Each spray head of a crop drone hangs from a pivot under the arm and is swung up by 70° for folding. The stem joins pivot and head. Datum: the pivot, whose axis is y; z up.

- The bracket's face is at y -3, with a friction washer on it, 24 across and 2 thick. An M6 stud from a hand knob comes through along the pivot, as far as y 32, and must clamp the stem.
- A 5 mm stop pin stands out of the bracket as far as y 17 and touches one flank. Its centre is 18.6 to the side and 10.5 down when the stem hangs, and 16.2 to the side and 13.9 up, as the stem sees it, when it is folded. Either flank may be used.
- The head's top is at z -176, centred on y 14, 54 across, with four M3 threads on a 46 circle, at 45° to x and y. Its motor, 32 across, stands 9 into the stem.
- A lead socket, 9 across, faces +y at z -27.
- The 8 mm hose comes down the +y side and needs guarding.
- Pesticide, washing, vibration. 2,000 a year.

The stem is a hollow leg that widens downward, from 27 by 30 mm at the top to 54 mm round at the head. That taper lets one long core draw out of the bottom and leaves room for motor and wires. I mould it in glass-filled nylon with a 2.5 mm wall.

At the pivot a 24 mm barrel meets the washer and squeezes it by 0.3 mm. The stud crosses the hollow to a threaded insert in the far wall. Clamping would crush the thin box, so two ribs run along the stud. Two more back the flanks that meet the stop pin.

The bottom flange is 4 mm thick for the four M3 screws. They lie within the stem's outline, so four tapering flutes let a key reach them from above. The flutes end at z -30 with a radius of 6.9 mm, just short of the stem's corners, so they run out without a step. At 7.1 mm they would still bite 0.2 mm into the corners there, and leave small steps inside and out on which the core and the cavity catch.

Two cheeks on the +y side stand 13 mm apart between centres. At their thickest they leave 9 mm for the 8 mm hose. The cross holes for stud, insert and socket are drilled afterwards, which saves slides in the mould.

The model, in build123d:

```python
"""Stem."""

import functools
import math
from collections import namedtuple
from build123d import *

CLEAR = {3: 3.4, 4: 4.5, 5: 5.5, 6: 6.6, 8: 9, 10: 11}
PY = (0, 1, 0)
NY = (0, -1, 0)
PZ = (0, 0, 1)
BOTH = (1, -1)


def sin(angle):
    return math.sin(math.radians(angle))


def cos(angle):
    return math.cos(math.radians(angle))


def tan(angle):
    return math.tan(math.radians(angle))


def polar(radius, angle):
    return radius * cos(angle), radius * sin(angle)


def brick(x0, x1, y0, y1, z0, z1):
    return Solid.make_box(abs(x1 - x0), abs(y1 - y0), abs(z1 - z0), Plane((min(x0, x1), min(y0, y1), min(z0, z1))))


def rod(at, along, d, length, end_d=None):
    plane = Plane(origin=at, z_dir=along)
    return Solid.make_cone(d / 2, end_d / 2, length, plane) if end_d not in (None, d) else Solid.make_cylinder(d / 2, length, plane)


def turned(profile):
    """A solid of revolution about z from the corners (radius, z) of its half section."""
    with BuildPart() as part:
        with BuildSketch(Plane.XZ) as half:
            add(outline(profile))
        revolve(half.sketch, Axis.Z)
    return part.part


def outline(points):
    """A face from (x, y) corners; a third number rounds that corner."""
    flat = [p[:2] for p in points]
    area = sum(a[0] * b[1] - b[0] * a[1] for a, b in zip(flat, flat[1:] + flat[:1]))
    with BuildSketch() as sketch:
        Polygon(*(flat if area > 0 else flat[::-1]), align=None)
        for x, y, radius in (p for p in points if len(p) > 2):
            fillet(sketch.vertices().sort_by_distance((x, y, 0))[0], radius)
    return sketch.sketch


Bore = namedtuple("Bore", "at along d depth tap thread ream flat", defaults=(0, 0, False, False))


def drills(holes):
    """What the drills and taps take away; depths are to the end of the full diameter."""
    cutters = []
    for hole in holes:
        radius, point = hole.d / 2, 0 if hole.flat else hole.d / 2 / tan(59)
        mouth = [(hole.tap / 2, -1), (hole.tap / 2, hole.thread), (radius, hole.thread)] if hole.tap else [(radius, -1)]
        cutters.append(Plane(origin=hole.at, z_dir=hole.along) * turned([(0, -1), *mouth, (radius, hole.depth), (0, hole.depth + point)]))
    return cutters


def prism(face, z0, z1, plane=Plane.XY):
    return Solid.extrude(plane.offset(z0) * face.faces()[0], plane.z_dir * (z1 - z0))


LUG_Y = (-13, -3)
STEM_Y = 14
STEM_WALL = 2.5
STEM_END = -176
STEM_FLANGE = 4
STEM_ROWS = [(15, 27, 30, 9), (-20, 34, 30.8, 12.5), (-53, 35.2, 33, 13.6), (-86, 36.6, 35.5, 14.8), (-118, 38, 38, 16), (-128, 40.4, 40.4, 17.7), (-140, 44, 44, 20.2), (-154, 49, 49, 23.5), (-168, 53.6, 53.6, 26.6), (STEM_END, 54, 54, 26.8)]  # z, width in x and in y, corner
STEM_COWL, COWL_X = [(12, -34), (38, -46), (43, -158), (27.5, STEM_END), (24.5, STEM_END), (16, -118)], 6.5  # the hose lies between two cheeks
BARREL_D, BARREL_Y, STEM_INSERT_Y, STEM_INSERT_D = 24, LUG_Y[1] + 1.7, STEM_Y + 15.25, 8  # the barrel squeezes the friction washer by 0.3
STEM_SOCKET_AT, STEM_SOCKET_D = (0, STEM_Y + 15.85, -27), 9
STEM_SCREWS, STEM_FLUTE = [polar(23, 45 + 90 * k) for k in range(4)], [(5.4, -146), (5.7, -124), (6.1, -100), (6.4, -76), (6.7, -53), (6.9, -30)]  # the flutes let a key reach the screws, and run out of the corners without a step
STEM_RIB_X = 5.6
STEM_RIB_END = -14
STEM_RIB_BLEND = 0.8


@functools.cache
def stem_body(inset):
    """The stem's outside, or its room, which is open at the bottom."""
    rows = [(z - inset if k == 0 else z, *sizes) for k, (z, *sizes) in enumerate(STEM_ROWS)]
    with BuildPart() as body:
        for z, x, y, corner in rows:
            with BuildSketch(Plane.XY.offset(z)):
                with Locations((0, STEM_Y)):
                    RectangleRounded(x - 2 * inset, y - 2 * inset, corner - inset)
        loft(ruled=True)
        floor = STEM_END + (-1 if inset > 2 else STEM_FLANGE)
        flute = turned([(0, floor), (5 + inset, floor), *((r + inset, z) for r, z in STEM_FLUTE), (0, STEM_FLUTE[-1][1])])
        with Locations(*[(1.08 * x, STEM_Y + 1.08 * y) for x, y in STEM_SCREWS]):
            add(flute, mode=Mode.SUBTRACT)
    return body.part


STEM_HOLES = [Bore((0, STEM_Y - 17, 0), PY, 6.1, 36), Bore((0, STEM_INSERT_Y, 0), NY, STEM_INSERT_D - 0.1, 9), Bore(STEM_SOCKET_AT, NY, STEM_SOCKET_D, 6)]


def stem_ribs():
    """Two along the knob's stud carry its clamping force, and one at each side backs the wall that meets the stop pin."""
    def rib(at):
        return outline([(at - 0.7, STEM_RIB_END), (at + 0.7, STEM_RIB_END), (at + 1, STEM_ROWS[0][0]), (at - 1, STEM_ROWS[0][0])])

    ribs = [*(prism(rib(side * STEM_RIB_X), -40, 10, Plane.XZ) for side in BOTH), *(prism(rib(STEM_Y - 2), side * STEM_RIB_X, side * 20, Plane.YZ) for side in BOTH)]
    return [each & stem_body(STEM_WALL / 2) for each in ribs]


def stem_room():
    """What the core forms: the ribs part its top into five cells, whose corners are rounded."""
    room, top = stem_body(STEM_WALL), brick(-40, 40, -40, 40, STEM_RIB_END, STEM_ROWS[0][0])
    cells = ((room & top) - stem_ribs()).solids()
    return room - top + [cell.fillet(STEM_RIB_BLEND, [edge for edge in cell.edges() if edge.center().Z > STEM_RIB_END + 1]) for cell in cells]


def stem_barrel():
    return rod((0, BARREL_Y, 0), PY, BARREL_D, 10, BARREL_D + 0.3)


def stem_moulding():
    cheek = prism(outline(STEM_COWL), -3, 3, Plane.YZ) & prism(outline([(-2, STEM_END), (2, STEM_END), (0.6, -30), (-0.6, -30)]), -60, 0, Plane.XZ)
    with BuildPart() as part:
        add(stem_body(0))
        add([Pos(side * COWL_X, STEM_Y, 0) * cheek for side in BOTH])
        fillet([edge for edge in part.edges(Select.NEW) if edge.bounding_box().size.Z > 2], STEM_WALL / 2)
        add(stem_barrel())
        add(stem_room(), mode=Mode.SUBTRACT)
        add([rod((x, STEM_Y + y, STEM_END), PZ, CLEAR[3], STEM_FLANGE) for x, y in STEM_SCREWS], mode=Mode.SUBTRACT)
    return part.part


with BuildPart() as part:
    add(stem_moulding())
    add(drills(STEM_HOLES), mode=Mode.SUBTRACT)

result = part.part
```
